The film roll on our wrapper stands on a rotating support that is also the moving half of a friction brake. Please design that support.

Heights are from the top of the fixed lining:
- Cork ring, 98 mm outside and 60 mm inside.
- Fixed bronze stub, 15.92 mm across, its top at 17 mm. A 24 mm washer and a screw head on it hold the support down, but must leave it about 1 mm of float.
- Film cores have bores of 75 to 77 mm. A person sets the roll down up to 10 mm off centre.

A spring and the roll press down with up to 500 N. The brake then holds 7.9 N m, and the core must not slip on the support. Film runs at up to 35 m/min. A full 250 mm roll, at 63 N of pull, puts about 37 W into the brake; near the 88 mm core, where only the spring's 300 N still press, the pull is 110 N, and the heat about 64 W. Yearly need: 150.

Brake heat and a true friction face point to metal, and aluminium 6061 spreads the heat well. The part is turned from bar. Friction face and bore are cut in one chucking, so the face runs square to the stub.

A 100 mm flange, 6 mm thick, covers the cork. Above it a taper from 80 to 74 mm over 12 mm centres and wedges every core in the range. With an assumed friction of 0.3, 500 N gives about 10.7 N m of grip, so the cork slips before the core does.

The nose narrows to 54 mm at its tip, 28 mm up, and so catches a 76 mm bore that comes down 11 mm aside. The 16 mm bore runs on the stub for 16 mm. A 30 mm recess above it houses the washer, and its floor lies 1 mm below the stub's top, which is the float: the washer never clamps the brake.

The model, in CadQuery:

```python
"""Lower cone."""

import cadquery as cq

LINING_T = 3
STUB_D = 16
STUB_L = 20
CONE_D, CONE_FLANGE, CONE_TAPER, CONE_ROOT_D, CONE_NECK_D = 100, 6, 12, 80, 74  # the taper wedges in cores of 75 to 77
CONE_NOSE, CONE_TIP_D = 22, 54  # the nose catches a roll that is set down 11 aside
CONE_FLOAT = 1  # end float under the stub's washer, so that only the spring and the roll press the cone on its lining


def profile(*points):
    """A half section (radius, height) to revolve about Z."""
    return cq.Workplane("XZ").polyline(points).close()


r, top, floor = STUB_D / 2, CONE_FLANGE + CONE_NOSE, STUB_L - LINING_T - CONE_FLOAT
cone = profile(
    (r + 0.5, 0), (CONE_D / 2 - 1, 0), (CONE_D / 2, 1), (CONE_D / 2, CONE_FLANGE), (CONE_ROOT_D / 2, CONE_FLANGE),
    (CONE_NECK_D / 2, CONE_FLANGE + CONE_TAPER), (CONE_TIP_D / 2, top), (15, top), (15, floor), (r, floor), (r, 0.5),
).revolve(360, (0, 0, 0), (0, 1, 0))

result = cone
```
